On each front corner of a 1/10 crawler, a bracket on the end of the axle tube carries the steering knuckle, so 10,000 are needed a year. From the crossing of the kingpin and axle lines (x outward, z up), the tube is 13 mm across with a slight taper, ends at x = -11 with a 10 mm bearing standing 1 mm proud, and has a flange at x = -20 with M2.5 holes at y = ±9.6, z = 2.5; the knuckle's lugs fill z = 8.3 to 12.8 above and below, pivot on 4 mm shoulder screws, and turn 43 degrees each way until the lower one lands on this part at x = -6.5, while a 30 mm steering arm on the upper one swings in close beside it. On the left of the truck, the differential lock's cable bends past close behind the top of this part. A 5 mm drive shaft passes through to a joint 12.5 mm across at the crossing, and a jammed wheel twists the knuckle about the axle with some 12 N m, in mud and grit.

The jam decides the arms. With their middles 29.9 mm apart, 12 N m puts 400 N on each kingpin. An arm 4 mm thick on a 4 mm pin then bears 400 / 16 = 25 MPa, which PA6-GF30 can stand. The neck of the back under the upper arm, 10.4 mm wide, could not stand the jam at the back's own 4.5 mm: the pin's 400 N would act 8.75 mm outboard of its middle, and this twist would give 3,500 / (0.25 x 10.4 x 4.5²) = 66 MPa of shear, to which the force itself adds 13, while damp PA6-GF30 gives way at some 60. So this neck is 6 mm thick. The lock cable leaves no room inboard, but outboard it grows to x = -5, from z = 7 up: the drive joint reaches only z = 6.25, and the upper lug swings no further in than x = -4.2. The pin's force then acts 8 mm from the neck's middle, which gives 3,200 / (0.24 x 10.4 x 6²) = 36 MPa, or 45 with the force itself. The neck below the socket, at least 14.6 mm wide, would come to 53 at 4.5 mm, which is too near; it is thickened inboard to 7 mm, to x = -13.5, and comes to 28. The part is injection moulded.

The arms lie outside the knuckle's lugs with 0.15 mm of play. They grow from a back 4.5 mm thick between its two necks. Its outer face at x = -6.5, which the lower neck keeps, is also the steering stop. That face clears the drive joint as it swings.

Behind the back, a socket 9 mm deep fits over the tapered tube, so the tube itself carries the wheel's weight. Two long screws through ears on the socket hold it on and stop it turning: 12,000 / 19.2 = 625 N each.

The shape is symmetric front to rear, so one tool serves both sides of the truck. A 10 mm recess takes the bearing's proud edge, and a 7.8 mm hole passes the shaft.

The model, in build123d:

```python
"""C-hub. From the kingpin."""

from math import acos, atan2, copysign, cos, degrees, dist, radians, sin, tan
from build123d import *

DRAFT, SEAT_DRAFT = 1, 0.6  # degrees: on mouldings, and on their faces that something bears on
EDGE = 0.3  # lead-in chamfer of the socket and of the bearing's recess
CLEAR = {2: 2.2, 2.5: 2.7, 3: 3.2}  # clearance holes
LEFT, RIGHT = 1, -1
SIDES = {LEFT: "left", RIGHT: "right"}
SMALL_BEARING = (5, 10)
KINGPIN_X, TUBE_D = 78, 13
FRONT_END = KINGPIN_X - 11
SOCKET, SOCKET_D, SOCKET_PLAY = 9, 17.4, 0.04  # the hub sits on the tube's tapered end, against a flange
PORTAL_SCREWS = [(9.6, 2.5), (-9.6, 2.5), (10.6, -16.5), (-10.6, -16.5)]
HUB_ARM = (12.95, 16.95)
HUB_BACK = 4.5
HUB_NECKS = (6, 7)  # the back's thickness under the upper arm and over the lower one, where a jammed wheel twists it
SKETCH_PLANES = {"X": (Plane.YZ, 1), "Y": (Plane.XZ, -1), "Z": (Plane.XY, 1)}


def polar(radius, angle, about=(0, 0)):
    return about[0] + radius * cos(radians(angle)), about[1] + radius * sin(radians(angle))


def heading(a, b):
    return degrees(atan2(b[1] - a[1], b[0] - a[0]))


def disc(d, at=(0, 0)):
    return Face(Wire.make_circle(d / 2, Plane((*at, 0))))


def poly(*corners):
    """A polygon. A corner (u, v, r) is rounded with r."""
    flat = [c[:2] for c in corners]
    clockwise = sum(a[0] * b[1] - a[1] * b[0] for a, b in zip(flat, flat[1:] + flat[:1])) < 0
    face = Face(Wire.make_polygon(flat[::-1] if clockwise else flat))
    for u, v, *r in corners:
        if r and r[0]:
            face = face.fillet_2d(r[0], [face.vertices().sort_by_distance((u, v, 0))[0]])
    return face


def rect(u0, v0, u1, v1, r=0):
    return poly((u0, v0, r), (u1, v0, r), (u1, v1, r), (u0, v1, r))


def both_sides(*corners):
    """A polygon that is symmetric about v, from the corners of one side."""
    return poly(*corners, *[(-c[0], *c[1:]) for c in corners[::-1] if c[0]])


def hull(*circles):
    """The band round circles (d, centre) that are listed anticlockwise."""
    ring = list(zip(circles, circles[1:] + circles[:1]))
    normals = [heading(a, b) - degrees(acos((da - db) / 2 / dist(a, b))) for (da, a), (db, b) in ring]
    edges = []
    for k, ((da, a), (db, b)) in enumerate(ring):
        start, span = normals[k - 1], (normals[k] - normals[k - 1]) % 360
        edges += [Edge.make_three_point_arc(*[polar(da / 2, start + span * f, a) for f in (0, 0.5, 1)]),
                  Edge.make_line(polar(da / 2, normals[k], a), polar(db / 2, normals[k], b))]
    return Face(Wire(edges))


def prism(outline, a, b, axis="Z", draft=DRAFT):
    """The outline, true at level a, drawn along the axis to level b and narrowing by its draft."""
    plane, sign = SKETCH_PLANES[axis]
    solid = Solid.extrude(outline, (0, 0, sign * (b - a)))
    if draft:
        walls = [f for f in solid.faces() if abs(f.normal_at().Z) < 0.5]
        solid = solid.draft(walls, Plane((0, 0, 0), z_dir=(0, 0, sign * (b - a))), draft)
    return solid.moved(plane.offset(sign * a).location)


def spun(profile, axis="Z", at=(0, 0)):
    """A body of revolution from corners (radius, level) or (radius, level, rounding)."""
    plane, sign = SKETCH_PLANES[axis]
    section = Plane.XZ * poly(*[(c[0], sign * c[1], *c[2:]) for c in profile])
    return Solid.revolve(section, 360, Axis.Z).moved(plane.location * Pos(*at))


def pad(outline, a, b, axis="Z", draft=DRAFT):
    add(prism(outline, a, b, axis, draft))


def bore(d, places, a, b, axis="Z", draft=0):
    add([prism(disc(d, at), a, b, axis, draft) for at in places], mode=Mode.SUBTRACT)


def cut(*solids):
    add(list(solids), mode=Mode.SUBTRACT)


def plate(outline, lo, hi, across, pull, parting, level, mode=Mode.ADD):
    """A plate from lo to hi along the axis across. It is drafted along the pull, and has its stated thickness at that level."""
    grow = abs(level - parting) * tan(radians(SEAT_DRAFT))
    section = rect(lo - grow, -400, hi + grow, 400)
    if across != "XYZ".replace(pull, "")[0]:
        section = rect(-400, lo - grow, 400, hi + grow)
    slab = prism(section, parting, parting + 45, pull, SEAT_DRAFT) + prism(section, parting, parting - 45, pull, SEAT_DRAFT)
    add(prism(outline, lo - 1, hi + 1, across, 0) & slab, mode=mode)


def lean(height):
    """How far a seat's draft carries it over that height."""
    return height * tan(radians(SEAT_DRAFT))


def bearing_room(d, mouth, floor, axis, at=(0, 0), lead=EDGE):
    """A seat with its lead-in."""
    return spun([(0, mouth), (d / 2 + lead, mouth), (d / 2, mouth + copysign(lead, floor - mouth)), (d / 2, floor), (0, floor)], axis, at)


def socket_outline(d=SOCKET_D, lug=5.8):
    return hull((d, (0, 0)), (lug, PORTAL_SCREWS[0]), (d, (0, 0)), (lug, PORTAL_SCREWS[1]))


def tube_socket(floor):
    """Takes the end of an axle tube, and with it the wheel's load; the two screws only hold it on and clock it."""
    mouth, r = floor - SOCKET, (TUBE_D + SOCKET_PLAY) / 2
    cut(spun([(0, mouth), (r + EDGE, mouth), (r - lean(EDGE), mouth + EDGE), (r - lean(SOCKET), floor), (0, floor)], "X"))


back = FRONT_END - KINGPIN_X
(y, z), (inner, outer) = PORTAL_SCREWS[0], HUB_ARM
wall = both_sides((5.2, -outer - 0.2, 1), (13, z - 4, 3), (13, z + 4, 3), (5.2, 9, 3), (5.2, outer + 0.2, 1))
with BuildPart() as hub:
    pad(wall, back, back + HUB_BACK, "X", 0)
    add(prism(wall, back + HUB_BACK, back + HUB_NECKS[0], "X", 0) & prism(rect(-7, 7, 7, 20), back, 0, "X", 0))  # outboard, above the drive joint; the lock cable passes inboard
    add(prism(wall, back + HUB_BACK - HUB_NECKS[1], back, "X", 0) & prism(rect(-14, -20, 14, -6), back - SOCKET, 0, "X", 0))  # inboard, as the outer face is the steering stop
    pad(socket_outline(), back, back - SOCKET, "X", SEAT_DRAFT)
    tube_socket(back)
    for side in SIDES:
        plate(poly((back + 1, -5), (4.4, -4.4, 4), (4.4, 4.4, 4), (back + 1, 5)), *sorted((side * inner, side * outer)), "Z", "X", back, 0)
        bore(4.15, [(0, 0)], side * (inner - 1), side * (outer + 1))
    bore(CLEAR[2.5] + 0.2, PORTAL_SCREWS[:2], back - SOCKET, back, "X", SEAT_DRAFT)
    bore(CLEAR[2.5], PORTAL_SCREWS[:2], back, back + HUB_BACK, "X")  # they hold the hub at one angle; the caster is set by tilting the whole axle
    cut(bearing_room(SMALL_BEARING[1], back, back + 1, "X"))
    bore(7.8, [(0, 0)], back, back + HUB_BACK, "X")

result = hub.part
```
